- Job: handle of a hot-swap drive carrier. It draws the plug home, pushes it out, and locks shut.
- Datum: x right from the drive's centre line, y rearwards from the closed front, z from mid-height.
- Pivot: 2.5 mm pin along z at x −32.3, y 6.5, between steel ears with inner faces at z ±4.65.
- Bay lip: edge at x −38.2, 1 to 2 mm thick, rear face at y 7 when home. Room behind it is 6 mm high, to x −44.
- Swing: 55 degrees. A shield stands at y 15.5. When open, the pulling end must pass the lip.
- Catch: a sprung nose with its tip at x 16.8, y 4.2 to 5.4, 6.5 mm high, retreats 2.7 mm to the right.
- Opening spring round the pin: 3.9 mm across, 2.6 mm high.
- Air enters behind it at x −23 to 10, z ±6.
- Load: 30 N at the free end, drive jammed. Flame class V-0.
- 300,000 a year.

The lip sits 5.9 mm from the pivot, so a free end at 50.8 mm gives a ratio of 8.6 when shut. At 30 N the tab then pulls with 258 N. I make the lever as one PC-ABS V0 moulding, with a tab 5 mm high and 5 mm deep and a 1 mm root radius. The stress beside the spring's channel is an estimated 45 MPa, which leaves little margin and is to be tested.

The throat between heel and tab is 3.3 mm wide. As the lever turns, just over 2 mm stays clear, enough for the thickest lip. The tab's rear corner is cut off at 55 degrees; a square corner would swing to y 17.6 and hit the shield.

The bar narrows to 7.8 mm at its waist to let air past, and two tapering ribs behind it restore stiffness. The hook reaches 2.0 mm behind the nose, with a 30 degree ramp that pushes the nose aside on closing. A cradle keeps the spring's coil in line with the pin.

The model, in CadQuery:

```python
"""Lever."""

from math import cos, radians, sin, tan
import cadquery as cq

DRAFT = 0.6
SHORT_DRAFT = 1
HEIGHT = 15
PARTING = 4
WALL = 1.2
GAP = 0.3
MID = HEIGHT / 2
BODY_X = (-37.2, 38.4)
LEVER_X, LEVER_H, LEVER_BACK, LEVER_SKIN = (-39.3, 18.5), 14.8, PARTING - GAP, 1.6
WAIST_X, WAIST_H, HEEL_W, HEEL_OUT = (-24.2, 8.3), 7.8, 3.3, 0.8
GROOVE_X, TAG_X, TAG_H = (15.6, 17), (-35, -25.6), 13
TAB_TIP, TAB_Y, TAB_H, TAB_LAND = -42, (7, 12), 5, 1
TOOTH_TIP, TOOTH_LAND, THROAT_R = -41, 1.5, 1  # the heel's tooth, and the root of the tab
PIVOT = (-32.3, 6.5)
SWING = 55
HUB_X = (-34.6, -29.8)
HUB_H = 9
PIN_BORE = 2.7
HOOK_X, BARB_TIP, BARB_PLAY, RAMP, COIL_ROOM = (14, 16.4), 18.8, 0.2, 30, 3
RIB_H = 7.4
RIB_GAP = 4
RIB_END = 9.5
RIB_LOW = 5.2
WIRE = 0.45
COIL_R = 1.7
CRADLE_R = COIL_R + WIRE / 2 + 0.1
CATCH_Y = PARTING + WALL + 0.2


def ahead(y):
    """An upright plane that faces the front."""
    return cq.Workplane("XZ", origin=(0, y, 0))


def behind(y):
    """An upright plane that faces the rear."""
    return cq.Workplane(cq.Plane(origin=(0, y, 0), xDir=(1, 0, 0), normal=(0, 1, 0)))


def span(workplane, ends, height, at=0):
    """A rectangle between two ends."""
    return workplane.center(sum(ends) / 2, at).rect(abs(ends[1] - ends[0]), height)


def polar(centre, radius, angle):
    return centre[0] + radius * cos(radians(angle)), centre[1] + radius * sin(radians(angle))


def lever_bar(amount):
    """The waisted bar: two heads with sloping shoulders, and the waist between them."""
    slope = (LEVER_H - WAIST_H) / 2
    shoulders = (WAIST_X[0] - slope, WAIST_X[1] + slope)
    heel = (
        ahead(LEVER_BACK)
        .polyline([(LEVER_X[0], -LEVER_H / 2), (shoulders[0], -LEVER_H / 2), (WAIST_X[0] + WAIST_H / 2, 0),
                   (shoulders[0], LEVER_H / 2), (LEVER_X[0], LEVER_H / 2)])
        .close()
        .extrude(amount, taper=SHORT_DRAFT)
    )
    free_end = (
        ahead(LEVER_BACK)
        .polyline([(LEVER_X[1], LEVER_H / 2), (shoulders[1], LEVER_H / 2), (WAIST_X[1] - WAIST_H / 2, 0),
                   (shoulders[1], -LEVER_H / 2), (LEVER_X[1], -LEVER_H / 2)])
        .close()
        .extrude(amount, taper=SHORT_DRAFT)
    )
    waist = span(ahead(LEVER_BACK), shoulders, WAIST_H).extrude(amount, taper=SHORT_DRAFT)
    return waist.union(heel).union(free_end)


def lever_throat():
    """The notch between heel and tab, which takes the bay's latch lip."""
    root, mouth = BODY_X[0], TAB_TIP - 10
    flare = (root - mouth) * tan(radians(SHORT_DRAFT))
    return (
        cq.Workplane("XY")
        .polyline([(mouth, LEVER_BACK), (root, LEVER_BACK), (root, TAB_Y[0]), (mouth, TAB_Y[0] + flare)])
        .close()
        .extrude(TAB_H, both=True)
        .edges("|Z").edges(">X").edges(">Y")
        .fillet(THROAT_R)
    )


left, right = LEVER_X
barb_y, land = CATCH_Y + BARB_PLAY, TAB_Y[0] + TAB_LAND
point = polar((BARB_TIP, barb_y + 0.6), 5.6, 90 + RAMP)

# seen from above: bay tab, hub and ribs; the hook with its ramp
lever = (
    cq.Workplane("XY")
    .polyline([(TAB_TIP - 0.1, LEVER_BACK), (RIB_END, LEVER_BACK), (RIB_END - 1, RIB_LOW), (HUB_X[1], TAB_Y[1]),
               (TAB_TIP + (TAB_Y[1] - land) / tan(radians(SWING)), TAB_Y[1]), (TAB_TIP, land)])
    .close()
    .polyline([(HOOK_X[0] - 1, LEVER_BACK), (HOOK_X[1], LEVER_BACK), (HOOK_X[1], barb_y), (BARB_TIP, barb_y),
               (BARB_TIP, barb_y + 0.6), point, (HOOK_X[0], point[1])])
    .close()
    .extrude(MID, both=True)
)
widths = (
    span(behind(LEVER_BACK), (TAB_TIP - 1, right + 1), TAB_H).extrude(TAB_Y[1], taper=DRAFT)
    .union(span(behind(LEVER_BACK), (HUB_X[0], RIB_END + 1), RIB_H).extrude(TAB_Y[1], taper=DRAFT))
    .union(span(behind(LEVER_BACK), HUB_X, HUB_H).extrude(TAB_Y[1], taper=DRAFT))
)
lever = lever.intersect(widths).cut(lever_throat())

# the waisted bar
lever = lever.union(lever_bar(LEVER_BACK + HEEL_OUT))

# the face lies behind the flared heel
face = (
    cq.Workplane("XY")
    .polyline([(left + 0.4, -HEEL_OUT), (right + 1, -HEEL_OUT), (right + 1, 0), (left + HEEL_W, 0)])
    .close()
    .extrude(MID, both=True)
)
lever = lever.cut(face)
rim = cq.selectors.BoxSelector((WAIST_X[0] - 3, -0.01, -MID), (WAIST_X[1] + 3, 0.01, MID))
lever = lever.edges(rim).chamfer(0.35)

# the heel's tooth levers the drive out against the lip
tooth = span(ahead(LEVER_BACK), (TOOTH_TIP, left + 1), TAB_H).extrude(LEVER_BACK, taper=SHORT_DRAFT)
tooth_slope = (
    cq.Workplane("XY")
    .polyline([(TOOTH_TIP, LEVER_BACK - TOOTH_LAND), (TOOTH_TIP, 0), (left + 0.06, 0)])
    .close()
    .extrude(TAB_H, both=True)
)
lever = lever.union(tooth).cut(tooth_slope)

# recess for a tag
slope = (TAG_H - RIB_H) / 2
tag = (
    ahead(0)
    .polyline([(TAG_X[0], -TAG_H / 2), (TAG_X[1] - slope, -TAG_H / 2), (TAG_X[1], -RIB_H / 2),
               (TAG_X[1], RIB_H / 2), (TAG_X[1] - slope, TAG_H / 2), (TAG_X[0], TAG_H / 2)])
    .close()
    .extrude(-0.3)
    .edges("|Y")
    .fillet(0.4)
)
lever = lever.cut(tag)

# the groove runs round the free end
lever = lever.cut(span(behind(0), GROOVE_X, HEIGHT).extrude(0.7))
for z in (-MID, MID):
    lever = lever.cut(span(behind(0), GROOVE_X, 1.4, z).extrude(LEVER_BACK - 0.8))

# channel for the spring, narrow in the hub, whose cheeks carry the tab
depth = TAB_Y[1] - LEVER_SKIN
channel = (
    span(ahead(TAB_Y[1]), (PIVOT[0] - CRADLE_R - 0.1, RIB_END + 1), COIL_ROOM).extrude(depth, taper=DRAFT)
    .union(span(ahead(TAB_Y[1]), (HUB_X[1] + 2, RIB_END + 1), RIB_GAP).extrude(depth, taper=DRAFT))
)
lever = lever.cut(channel)

# a cradle holds the coil in line with the pin
cradle = (
    span(behind(LEVER_SKIN), (PIVOT[0] - CRADLE_R - 1, PIVOT[0] + CRADLE_R + 1), COIL_ROOM - 1, 0.75)
    .extrude(PIVOT[1] - LEVER_SKIN - 0.7, taper=DRAFT)
)
coil = cq.Workplane("XY").center(*PIVOT).circle(CRADLE_R).extrude((COIL_ROOM - 0.12) / 2, both=True)
lever = lever.union(cradle).cut(coil)

# the head is cored from behind
for side in (-1, 1):
    core = (
        span(ahead(LEVER_BACK), (left + 1.4, TAG_X[1] - slope), 1.6, side * (HUB_H / 2 + 0.9))
        .extrude(LEVER_BACK - LEVER_SKIN, taper=SHORT_DRAFT)
    )
    lever = lever.cut(core)

pin = cq.Workplane("XY").center(*PIVOT).circle(PIN_BORE / 2).extrude(MID, both=True)
lever = lever.cut(pin)

result = lever
```
